Ten coils of 0.4 mm wire in a stepper motor need insulating from the rear half of a stator stack at least 31.5 mm long, and this piece also carries their terminals and a wiring board. From the shaft's axis and the stack's rear face, the 4.2 mm poles stand at 16.56°, 56.88°, 90°, 123.12° and 163.44° and opposite, the slots run from 19.3 to 26.6 mm radius, and coil heads stand 3.4 mm high; two pins per pole, 0.6 × 7.5 mm, stand at 26 mm along the pole's line and 1.4 mm to each side, with 1.3 mm of wire wrapped on each under the board, which is 1 mm thick, starts 6 mm up and has 1.7 mm holes on 48.6 (along 0°) × 28.6 mm. The winding may reach 130 °C, the pins are soldered, a 1.2 mm nozzle passes between the poles, and 30,000 are needed yearly.

One moulding in PBT-GF30 does three jobs: slot liner, terminal block and board support. The liners are 0.85 mm thick and 15.5 mm long, just under half the stack. Saddles with rounded sides carry the wire over the poles, and cheeks 3.6 mm high hold the coil heads while leaving the nozzle about 2 mm.

Behind each pole the 4.5 mm rim thickens into a boss for two pins. Their holes are blind, 3.6 mm deep and 0.02 mm tight, so every pin stops at the same height. Between boss and board 1.5 mm remains, enough for the 1.3 mm wrap.

Four posts, 2.6 mm thick, stand on the stack outside the slots and set the board at 6 mm, which is 2.6 mm over the coil heads. Ribs tie them to the rim. A 1.5 mm stud on each post passes through the board; it is moulded straight and hot-staked to a 2.6 mm head, so the solder joints do not hold the board alone.

CAD program (build123d, mm):

```python
"""Rear insulator. With its studs staked over the board."""

from functools import cache
from itertools import accumulate
from math import atan2, cos, degrees, hypot, radians, sin, tan
from build123d import *

FRAME = 60
EDGE_R = 0.5
CHAMFER = 0.3
ROTOR_TEETH = 50
TOOTH_PITCH = 360 / ROTOR_TEETH
NARROW, WIDE = 4.6 * TOOTH_PITCH, 5.6 * TOOTH_PITCH  # each pole is 3/5 of a tooth pitch on from the last
POLE_STEPS = [WIDE, NARROW, NARROW, WIDE, NARROW] * 2
POLE_ANGLES = list(accumulate(POLE_STEPS[:-1], initial=NARROW / 2))
SLOT_ANGLES = [angle + step / 2 for angle, step in zip(POLE_ANGLES, POLE_STEPS)]
POLE_W = 4.2
SHOE_R = 19.3
SLOT_R = 26.6
LINER_T, LINER_PLAY, LINER_L, LINER_DRAFT = 0.85, 0.1, 15.5, 0.7
RIM_R, RIM_H, CHEEK_R, CHEEK_W, CHEEK_H = 26.9, 4.5, 19.1, 9, 3.6  # the cheeks leave a way for a 1.2 winding nozzle
SADDLE_T, SADDLE_W = 1, 6.5
COIL_R = 20.45
COIL_H = 4.4
PIN_D = 0.6
PIN_R = 26
PIN_PITCH = 2.8
PIN_GRIP, PIN_DEPTH, BOSS_R, BOSS_T, BOSS_W = 0.02, 3.6, COIL_R + COIL_H, 2.3, 5.2  # they are pressed to the floor of their holes, in a boss on the rim
RISER_R = 24.6
POST_X, POST_Y, POST_D, POST_RIB, POST_H = 48.6, 28.6, 2.6, 1.2, 6  # the board lies 2.6 over the coil heads; the cable's ends are clipped to 1.5
STUD_D, STUD_HEAD_D, STUD_HEAD_H = 1.5, 2.6, 0.8  # hot-staked over the board
BOARD_T = 1


def polar(radius, angle):
    return radius * cos(radians(angle)), radius * sin(radians(angle))


def from_axis(vertex):
    return round(hypot(vertex.X, vertex.Y), 3)


def grid(width, height):
    return [(sx * width / 2, sy * height / 2) for sx, sy in ((1, 1), (-1, 1), (-1, -1), (1, -1))]


BASE = (Align.CENTER, Align.CENTER, Align.MIN)
TOP = (Align.CENTER, Align.CENTER, Align.MAX)
OUTWARD = (Align.MIN, Align.CENTER)
POLES = [Rot(0, 0, angle) for angle in POLE_ANGLES]
POSTS = grid(POST_X, POST_Y)
PINS = [(PIN_R, -PIN_PITCH / 2), (PIN_R, PIN_PITCH / 2)]  # start, finish


@cache
def liner_plugs():
    """The outsides of the ten slot liners, which reach from the stack's face to its middle."""
    with BuildPart() as plugs:
        with BuildSketch():
            Circle(SLOT_R - LINER_PLAY)
            Polygon(*[polar((SHOE_R + LINER_PLAY) / cos(radians(step / 2)), angle) for angle, step in zip(SLOT_ANGLES, POLE_STEPS)], align=None, mode=Mode.SUBTRACT)
            with Locations(*POLES):
                Rectangle(FRAME / 2, POLE_W + 2 * LINER_PLAY, align=OUTWARD, mode=Mode.SUBTRACT)
            fillet(vertices().group_by(from_axis)[-1], LINER_T)
        extrude(amount=-LINER_L, taper=LINER_DRAFT)
    return plugs.part


@cache
def winding_room(bottom, poles):
    """The room for the wire, from the rim's top down to bottom: round the poles, or clear across them."""
    wall = LINER_PLAY + LINER_T
    with BuildPart() as room:
        with BuildSketch(Plane.XY.offset(bottom)):
            Circle(SLOT_R - wall)
            with Locations(*POLES):
                with Locations((CHEEK_R, 0)):
                    Rectangle(SHOE_R + wall - CHEEK_R, CHEEK_W, align=OUTWARD, mode=Mode.SUBTRACT)
                    if poles:
                        Rectangle(FRAME / 2, POLE_W + 2 * wall, align=OUTWARD, mode=Mode.SUBTRACT)
        extrude(amount=RIM_H - bottom)
        draft(room.faces().filter_by(Plane.XY, reverse=True), Plane.XY, -LINER_DRAFT)
    return room.part


@cache
def make_front_insulator():
    """Stands on the stack's face at z = 0: a rim, and for each pole a saddle, a cheek and the slot liners."""
    with BuildPart() as insulator:
        Cone(RIM_R, RIM_R - RIM_H * tan(radians(2 * LINER_DRAFT)), RIM_H, align=BASE)
        add(winding_room(0, poles=False), mode=Mode.SUBTRACT)
        for pole in POLES:
            with BuildSketch(Plane(pole * Plane.YZ.offset(SHOE_R).location)):
                SlotOverall(SADDLE_W, 2 * SADDLE_T)
                Rectangle(SADDLE_W, SADDLE_T, align=(Align.CENTER, Align.MAX), mode=Mode.SUBTRACT)
        extrude(amount=SLOT_R - SHOE_R - LINER_T / 2)
        add(liner_plugs())
        add(winding_room(-LINER_L, poles=True), mode=Mode.SUBTRACT)
        with Locations((0, 0, CHEEK_H)):  # the cheeks stay clear of the board's solder joints
            Cylinder(RISER_R, RIM_H, align=BASE, mode=Mode.SUBTRACT)
    return insulator.part


@cache
def rear_insulator_body():
    """The same, with a boss for the two terminal pins of each coil, and four posts for the board."""
    reach = hypot(*POSTS[0]) - SLOT_R
    with BuildPart() as insulator:
        add(make_front_insulator())
        with BuildSketch():
            with Locations(*POLES):
                with Locations((BOSS_R, 0)):
                    RectangleRounded(BOSS_T, BOSS_W, EDGE_R, align=OUTWARD)
            with Locations(*[Pos(x, y) * Rot(0, 0, degrees(atan2(y, x))) for x, y in POSTS]):
                Rectangle(reach, POST_RIB, align=(Align.MAX, Align.CENTER))
        extrude(amount=RIM_H, taper=LINER_DRAFT)
        with Locations(*POSTS):
            Cone(POST_D / 2, POST_D / 2 - POST_H * tan(radians(LINER_DRAFT)), POST_H, align=BASE)
        with Locations(*POLES):
            with Locations(*[(x, y, RIM_H) for x, y in PINS]):
                Cylinder((PIN_D - PIN_GRIP) / 2, PIN_DEPTH, align=TOP, mode=Mode.SUBTRACT)
    return insulator.part


with BuildPart() as insulator:
    add(rear_insulator_body())
    with Locations(*[(x, y, POST_H) for x, y in POSTS]):
        Cylinder(STUD_D / 2, BOARD_T, align=BASE)
        with Locations((0, 0, BOARD_T)):
            Cylinder(STUD_HEAD_D / 2, STUD_HEAD_H, align=BASE)
    fillet(insulator.edges().group_by(Axis.Z)[-1], CHAMFER)

result = insulator.part
```
